- Passes the spin of a toy's removable gyroscope head to an upright shaft in the neck. The head is lowered on and twisted by 90 degrees, with its pinion at any angle.
- Datum: top face of the neck's bearing, a 4.0 mm hole 3.7 mm long in ABS.
- Head's pinion: 10 teeth, module 0.5, pressure angle 20 degrees, profile shift 0.3, tip diameter 6.3 mm, pointed tooth ends; its lower end comes to 2.5 mm above the datum.
- Room: a 9.3 mm bore round it, a ceiling at 8.0 mm.
- Shaft: 2 mm hexagon, top end 1.1 mm above the datum. A pinion on it needs a stop 3.9 mm below the datum.
- 8,000 rpm, under 1 N mm, oiled at assembly.
- 50,000 a year.

Three jobs stack up on one axis here: coupling, journal and stop. One acetal moulding does all three, and acetal runs well in an ABS hole.

The upper end is a cup of 8.4 mm with ten internal teeth, which leave the pinion 0.15 mm at tips and roots and about 0.06 mm at each flank. The pinion slides in it, so the head's height need not be exact. The tops of the internal teeth are pointed, at 32 degrees to each side, and slightly blunted by the lead-in. So the two turn into mesh by themselves from almost any angle. The brief asks for any angle, and that is missed: at the pinion's tips the blunt tops are 0.18 mm wide in a pitch of 1.98 mm, so about one time in eleven the pinion can land on them, and the head stands 4 mm too high until it is nudged. The lead-in must end at a radius of 3.35 mm, just outside the teeth, which leaves their points sharp.

Below, a 3.9 mm stem runs in the bearing. It is moulded with 0.1 mm of play; the pressed-in shaft swells it by about 0.03 mm, which leaves 0.07 mm. It is 4 mm long, a little more than the bearing, so its end stops the lower pinion before that pinches the bearing. A 5.6 mm shoulder takes the thrust at a smaller radius than the cup would. The shaft presses 5 mm into a 1.95 mm hexagon.

The part in build123d (millimetres):

```python
"""Neck socket. Takes the head's pinion as a spline. Its stem is the neck shaft's round journal, and the stop for that shaft's pinion.
Z points up from the shoulder's underside, which stands 0.1 mm above the brief's datum. NECK_PINION_Z and SOCKET_Z are heights above the ground"""

import math
from build123d import *

THIN = 1.2  # ribs, bosses and small shells
DRAFT = 1
FINE = 0.6  # draft of ribs, bosses and bores
ON_STEEL = 0.05
GAP = 0.1  # the cut that points the teeth ends so far above the points' feet
UNDER_CATCH = 0.15  # left at the tips and roots of the pinion's teeth
LEAD = 0.3  # the points start so far inside the pinion's root circle
HEX_AF = 2
PRESSURE_ANGLE, BACKLASH, DEDENDUM, ROOT_ROUND = 20, 0.1, 1.35, 0.3  # the last three in modules
PINION, PINION_L, POINT_ANGLE = (0.5, 10, 0.3, 1), 5, 32  # the last is half the angle of a pointed tooth end


def pitch_r(gear):
    return gear[0] * gear[1] / 2


def lean(height, angle=DRAFT):
    return abs(height) * math.tan(math.radians(angle))


def polar(r, angle):
    return r * math.cos(math.radians(angle)), r * math.sin(math.radians(angle))


ARC = "arc"  # marks a point that an arc runs through
NECK_PINION_Z = 39.3
NECK_SHAFT_L = 10
NECK_JOURNAL = 3.9
SOCKET_Z, SOCKET_OD, SOCKET_HUB, SOCKET_H, SOCKET_FLOOR = 48.3, 8.4, 5.6, 6.6, 2


def outline(*points):
    """A closed outline in the open sketch, anticlockwise whichever way it is listed."""
    if sum(a[0] * b[1] - a[1] * b[0] for a, b in zip(points, points[1:] + points[:1])) < 0:
        points = points[::-1]
    with BuildLine() as line:
        for last, point, following in zip(points[-1:] + points[:-1], points, points[1:] + points[:1]):
            if len(point) == 3:
                ThreePointArc(last, point[:2], following)
            elif len(last) == 2:
                Line(last, point)
    make_face(line.edges())


def pad(z0, z1, draft=DRAFT, mode=Mode.ADD, on=Plane.XY, sketch=None):
    """Extrudes the last sketch from z0 to z1, narrowing toward z1."""
    prisms = extrude(sketch, abs(z1 - z0), mode=Mode.PRIVATE).solids()
    if draft:
        prisms = [prism.draft(prism.faces().filter_by(Plane.XY, reverse=True), Plane.XY, draft) for prism in prisms]
    add([on.location * Pos(0, 0, z0) * (prism if z1 > z0 else prism.mirror(Plane.XY)) for prism in prisms], mode=mode)


def turned(*points, arc=(0, 360), mode=Mode.ADD, on=Plane.XY):
    """Revolves an outline of (radius, z) about Z."""
    with BuildSketch(Plane.XZ) as section:
        outline(*points)
    solid = revolve(section.sketch, Axis.Z, arc[1] - arc[0], mode=Mode.PRIVATE)
    add(on.location * Rot(0, 0, arc[0]) * solid, mode=mode)


def peg(d, z0, z1, draft=FINE, lead=0, on=Plane.XY):
    """A round boss of diameter d at its root z0."""
    r, way = d / 2 - lean(z1 - z0, draft), math.copysign(1, z1 - z0)
    turned((0, z0), (d / 2, z0), *([(r, z1 - way * lead), (r - lead, z1)] if lead else [(r, z1)]), (0, z1), on=on)


def hexagon(across_flats):
    RegularPolygon(across_flats / 2, 6, major_radius=False)


def hex_bore(across_flats, z0, z1):
    """A hexagon hole with a lead-in at its mouth z0."""
    way = math.copysign(1, z1 - z0)
    with BuildSketch() as hole:
        hexagon(across_flats)
    pad(z0, z1, 0, Mode.SUBTRACT, sketch=hole.sketch)
    turned((0, z0), (across_flats * 0.62, z0), (across_flats * 0.45, z0 + way * across_flats * 0.17), (0, z0 + way * across_flats * 0.17), mode=Mode.SUBTRACT)


def tip_r(gear):
    return pitch_r(gear) + gear[0] * (gear[3] + gear[2])


def root_r(gear):
    return pitch_r(gear) - gear[0] * (DEDENDUM - gear[2])


def teeth(gear, backlash=BACKLASH, grow=0):
    """An involute gear with rounded roots in the open sketch, with a tooth on +X."""
    module, count, shift, _ = gear
    angle = math.radians(PRESSURE_ANGLE)
    base, tip, root = pitch_r(gear) * math.cos(angle), tip_r(gear) + grow, root_r(gear) + grow
    foot = root + ROOT_ROUND * module

    def half(r):
        roll = math.acos(min(base / r, 1))
        return math.degrees((math.pi / 2 + 2 * shift * math.tan(angle) - backlash) / count + math.tan(angle) - angle - math.tan(roll) + roll)

    below = [(foot, ()), (base, ())] if foot < base - 0.1 else [(foot, ())]
    flank = [*below, (0.6 * below[-1][0] + 0.4 * tip, (ARC,)), (tip, ())]
    tooth = [(r, -half(r), mark) for r, mark in flank] + [(r, half(r), mark) for r, mark in flank[::-1]] + [(root, 180 / count, (ARC,))]
    outline(*[(*polar(r, a + k * 360 / count), *mark) for k in range(count) for r, a, mark in tooth])


def spline(mouth, floor):
    """A socket that takes a pinion's teeth."""
    with BuildSketch() as socket:
        teeth(PINION, -0.15, UNDER_CATCH)
    pad(mouth, floor, 0, Mode.SUBTRACT, sketch=socket.sketch)
    turned((0, mouth), (tip_r(PINION) + 0.5, mouth), (root_r(PINION) - 0.1, mouth - 0.5), (0, mouth - 0.5), mode=Mode.SUBTRACT)


def tooth_points(ridge, foot, turn=0):
    """A gable for each tooth of a pinion or of its socket, from a ridge to its foot, so that the two find each other at almost any angle."""
    half = lean(foot - ridge, POINT_ANGLE)
    with BuildPart() as gables:
        with BuildSketch(Plane.YZ.offset(root_r(PINION) - LEAD)):
            outline((0, ridge), (half, foot), (-half, foot))
        gable = extrude(amount=2, mode=Mode.PRIVATE)
        with PolarLocations(0, PINION[1], turn):
            add(gable)
    return gables.part


stem, points = NECK_PINION_Z + PINION_L - SOCKET_Z, SOCKET_H - 1.5
with BuildPart() as socket:
    peg(SOCKET_HUB, SOCKET_FLOOR - THIN, 0)
    peg(NECK_JOURNAL, 0, stem, 0, 0.2)
    peg(SOCKET_OD, SOCKET_FLOOR - THIN, SOCKET_H)
    spline(SOCKET_H, SOCKET_FLOOR)
    with BuildPart(mode=Mode.SUBTRACT):
        peg(2 * tip_r(PINION) + 0.4, points + GAP, SOCKET_H, 0)
        add(tooth_points(SOCKET_H, points, 180 / PINION[1]), mode=Mode.SUBTRACT)
    hex_bore(HEX_AF - ON_STEEL, stem, NECK_PINION_Z + NECK_SHAFT_L - SOCKET_Z)

result = socket.part
```
